- Turns a disc brush under a cleaning robot, and holds it up when the deck is raised. Cleaners change the brush by hand.
- Motor shaft: 15 mm, pointing down, with a 5 mm key 18 mm long and an M6 thread in its end. It is 24 mm long below a 20 mm shoulder.
- Above, the part enters a hole of 40.4 mm in the deck by 2 mm.
- Brush: 0.7 kg, 210 mm across its bristles. Three 12 mm studs, 8 mm high, stand on a 40 mm radius; a flat steel ring lies between them. A 44 mm hole through its middle leaves room for a screw head under the part.
- Torque: 6 N m, 12 at peak, at 200 rpm.
- Dirty water and detergent.
- 600 a year, two on each robot.

The brush must come off with a pull, so torque and holding are kept apart. Three 12.5 mm holes take the studs, each with 12 / (3 × 0.04) = 100 N at peak. Three magnets of 20 × 5 mm, glued into pockets between them, hold the steel ring.

The part is turned from 6061-T6, broached, drilled on the mill, and anodised against the detergent. Its plate is 8 mm thick, as the studs are high, which leaves 3 mm over the magnets. A diameter of 110 mm leaves 5 mm outside them.

The 36 mm hub clears the deck's hole by 2.2 mm all round. It is 26 mm high, 2 mm more than the shaft is long, so that a washer and the M6 screw draw it up against the shoulder. The key presses with 1,600 N on about 30 mm², or 53 MPa, well within the alloy's strength.

CAD program (FreeCAD, mm):

```python
"""Brush driver. Three holes take the brush's studs, and three magnets hold it up."""

import math
import FreeCAD as App
import Part
from FreeCAD import Vector

BRUSH_SHAFT = 15
BRUSH_KEY = 5
DRIVER_D = 110
DRIVER_T = 8
DRIVER_H = 26
STUD_R = 40
DRIVER_HUB, STUD_HOLE, MAGNET_POCKET = 36, 12.5, (20.1, 5)


def polar(r, count, start=0):
    return [(r * math.cos(a), r * math.sin(a)) for a in (math.radians(start + 360 * k / count) for k in range(count))]


def bore(points, d, depth):
    """Cutters that go up from z = 0 at each (x, y) point."""
    return [Part.makeCylinder(d / 2, depth, Vector(x, y, 0)) for x, y in points]


def keyway_reach(d, key):
    return d / 2 + key / 2 - 0.2


def keyed_bore(d, key, length):
    """A reamed bore with a DIN 6885 keyway toward +x."""
    keyway = Part.makeBox(keyway_reach(d, key), key, length, Vector(0, -key / 2, 0))
    return Part.makeCylinder(d / 2, length).fuse(keyway)


driver = Part.makeCylinder(DRIVER_D / 2, DRIVER_T)
driver = driver.fuse(Part.makeCylinder(DRIVER_HUB / 2, DRIVER_H)).removeSplitter()
driver = driver.cut(keyed_bore(BRUSH_SHAFT, BRUSH_KEY, DRIVER_H))
for cutter in bore(polar(STUD_R, 3), STUD_HOLE, DRIVER_T):
    driver = driver.cut(cutter)
for cutter in bore(polar(STUD_R, 3, 60), *MAGNET_POCKET):
    driver = driver.cut(cutter)

result = driver.removeSplitter()
Part.show(result)
```
